This part holds the strap under the forearm of a right-arm exoskeleton. Datum is where the forearm's axis meets the elbow's; give sizes forward, toward the body, and down.

It bolts to a flat ear whose face lies 33 outside the axis and faces the body. The ear spans 57.5 to 79 forward and ends 50 down. Its M4 holes are at 63.5 forward, 35 down and 72.5 forward, 43.5 down. The strap, 32 wide and 1.2 thick, is centred 90 forward and holds an 80 mm limb whose middle lies 16 toward the body. Keep 41 mm round the forearm's axis free of hard parts. Also clear a turning pulley, 48 across and 6.5 thick: its rear face is centred 102 forward, 42 outside and 33 down, and its axis runs along 0.88 forward, 0.35 toward the body, 0.32 up. The limb may load it with 222 N up or down. Two a year.

The ear is outside the limb and the strap is below it, so the part is a bolted post that carries a curved ladder. The post is 14 mm thick, with the M4 heads sunk to leave 6 mm under them. Its inner side is cut to the 41 mm radius, and another cut clears the pulley by 1 mm.

The ladder's two 8 mm rails follow a 50 mm radius. They stand 48 mm wide in all, which leaves 32 mm for the strap, and it weaves through four rungs. Most of the bending arrives at the root, so the rails deepen there to 14 mm and join a round bar. A gusset ties the rear rail to the post. I estimate 30 MPa at 222 N, which needs a load test.

Sintered nylon makes this curved, cut-away shape in one piece without tooling. It is printed with the rails flat.

CAD program (CadQuery, mm):

```python
"""Lower wing."""

import math
import cadquery as cq

CLEAR = {3: 3.4, 4: 4.5, 5: 5.5, 6: 6.6, 8: 9}  # clearance holes
ELBOW_Y = -260
FOREARM_Y = -205
FOREARM_RANGE = (-90, 90)
HUB_TOP = 10.5
OUTPUT_T = 11.5
CUFF_CENTRE, CUFF_RADIUS, CUFF_START, CUFF_END, CUFF_WIDTH = (18, -2), 50, -35, 57, 48
POST_CLEAR = 82
RAIL = 8
RUNG_T = 2.6
ROOT_D, ROOT_SHARE = 14, 0.03  # the forearm wings' rails deepen into a round bar, in place of their first rung
RUNGS = ((0.2, 0.34), (0.42, 0.58), (0.66, 0.8), (0.88, 1))  # shares of a wing's arc
ELBOW_ANCHOR, WRIST_ANCHOR = (68, -56, 45), (199, -45.5, 20.5)  # ends of the rods that turn the wrist, each through its pulley: 72 and 50 from the forearm's axis, 131 apart along it
CONE_TO = 38
CONE_SKEW = 2
WHEEL_GAP = 0.8
WHEEL_W = 6.5
WHEEL_D = 48
ADAPTER_Y, ADAPTER_END = ELBOW_Y + HUB_TOP - FOREARM_Y, 79
WING_BOLTS, WING_FOOT, WING_FOOT_T, WING_FOOT_SEAT, FOREARM_CUFF_X = ((63.5, 35), (72.5, 43.5)), 27, 14, 6, 90
BLOCK_REAR = 57

FOREARM_BAND = cq.Plane(origin=(FOREARM_CUFF_X, 0, 0), xDir=(0, 0, 1), normal=(-1, 0, 0))


def rod_way(turn=0):
    """Direction of the upper rod with the wrist turned."""
    x, y, z = WRIST_ANCHOR
    c, s = math.cos(math.radians(turn)), math.sin(math.radians(turn))
    return (cq.Vector(x, y * c - z * s, y * s + z * c) - cq.Vector(*ELBOW_ANCHOR)).normalized()


def cone_axis():
    """Axis of the cone that the upper rod sweeps."""
    first, middle, last = (rod_way(turn) for turn in (FOREARM_RANGE[0], 0, FOREARM_RANGE[1]))
    axis = (middle - first).cross(last - middle).normalized()
    axis = axis * math.copysign(1, axis.x)
    upright = (middle - axis * middle.dot(axis)).normalized()
    skew = math.radians(-CONE_SKEW)
    return axis * math.cos(skew) + upright.cross(axis) * math.sin(skew)


def cuff_point(share, out=0):
    angle = math.radians(CUFF_START + share * (CUFF_END - CUFF_START))
    r = CUFF_RADIUS + out
    return CUFF_CENTRE[0] + r * math.cos(angle), CUFF_CENTRE[1] + r * math.sin(angle)


def cuff_arc(start, first, last, thick, root=0):
    """A stretch of a wing's arc with round ends; with root, it deepens to that at its first end."""
    middle, deeper = (first + last) / 2, max(root - thick, 0)
    half = {first: (thick + deeper) / 2, middle: (thick + deeper / 3) / 2, last: thick / 2}

    def p(share, side):
        return cuff_point(share, side * half[share])

    def tip(share, s):
        (x, y), (outer_x, outer_y) = p(share, 0), p(share, 1)
        return x - (outer_y - y) * s, y + (outer_x - x) * s

    return (
        cq.Workplane(FOREARM_BAND)
        .workplane(offset=start)
        .moveTo(*p(first, 1))
        .threePointArc(p(middle, 1), p(last, 1))
        .threePointArc(tip(last, 1), p(last, -1))
        .threePointArc(p(middle, -1), p(first, -1))
        .threePointArc(tip(first, -1), p(first, 1))
        .close()
    )


def ladder():
    """Two rails with a deep root, and the rungs that the strap weaves through."""
    edge = CUFF_WIDTH / 2
    tip = RUNG_T / 2 / (math.radians(CUFF_END - CUFF_START) * CUFF_RADIUS)
    body = cq.Workplane()
    for start in (edge - RAIL, -edge):
        rail = cuff_arc(start, ROOT_SHARE, 1, RAIL, ROOT_D).extrude(RAIL)
        body = body.add(rail.faces("|X").edges().fillet(3).val())
    body = body.combine()
    for first, last in RUNGS:
        body = body.union(cuff_arc(RAIL / 2 - edge, first + tip, last - tip, RUNG_T).extrude(CUFF_WIDTH - RAIL))
    return body


def make_upper_wing():
    """Alone it can hand the elbow's 20 Nm to the forearm's band: those 222 N stress post, gusset and rails with up to 30 MPa, and pull a bolt with 630 N."""
    foot, (z, y) = ADAPTER_Y + OUTPUT_T, cuff_point(ROOT_SHARE)
    rear, front = (FOREARM_CUFF_X - s * (CUFF_WIDTH - RAIL) / 2 for s in (1, -1))

    bar = cq.Workplane("YZ", origin=(rear, 0, 0)).center(y, z).circle((ROOT_D - 0.6) / 2).extrude(front - rear)

    # x, z and corner radius
    corners = (
        (BLOCK_REAR + 0.5, WING_FOOT, 3),
        (ADAPTER_END, WING_FOOT, 3),
        (ADAPTER_END, z - 11, 8),
        (FOREARM_CUFF_X + 2, z + 2, 2.5),
        (rear - 5, z + 2, 4),
        (BLOCK_REAR + 0.5, z - 14, 12),
    )
    post = (
        cq.Workplane("XZ", origin=(0, foot, 0))
        .polyline([c[:2] for c in corners])
        .close()
        .extrude(-WING_FOOT_T)
    )
    for corner_x, corner_z, r in corners:
        corner = cq.selectors.NearestToPointSelector((corner_x, foot + WING_FOOT_T / 2, corner_z))
        post = post.edges(corner).fillet(r)
    post = post.faces("|Y").edges().fillet(1.5)

    gusset = (
        cq.Workplane("YZ", origin=(rear - RAIL / 2 + 1, 0, 0))
        .polyline([(foot + WING_FOOT_T - 1, 40), (-6, 62), (-8, 68), (y, z)])
        .close()
        .extrude(RAIL - 2)
        .edges(cq.selectors.NearestToPointSelector((rear, -6, 62)))
        .fillet(2)
    )

    clearance = (
        cq.Workplane("YZ", origin=(BLOCK_REAR, 0, 0))
        .circle(POST_CLEAR / 2)
        .extrude(FOREARM_CUFF_X - BLOCK_REAR)
    )
    wheel = (
        cq.Workplane(cq.Plane(origin=ELBOW_ANCHOR, normal=cone_axis()))
        .workplane(offset=CONE_TO + WHEEL_GAP - 1)
        .circle((WHEEL_D + 2) / 2)
        .extrude(WHEEL_W + 2)
    )
    bolts = (
        cq.Workplane("XZ", origin=(0, foot, 0))
        .pushPoints(WING_BOLTS)
        .circle(CLEAR[4] / 2)
        .extrude(-WING_FOOT_T)
    )
    heads = (
        cq.Workplane("XZ", origin=(0, foot + WING_FOOT_SEAT, 0))
        .pushPoints(WING_BOLTS)
        .circle(8.2 / 2)
        .extrude(WING_FOOT_SEAT - 40)
    )

    return (
        ladder()
        .union(bar)
        .union(post)
        .union(gusset)
        .cut(clearance)
        .cut(wheel)
        .cut(bolts)
        .cut(heads)
    )


result = make_upper_wing().mirror("XY")
```
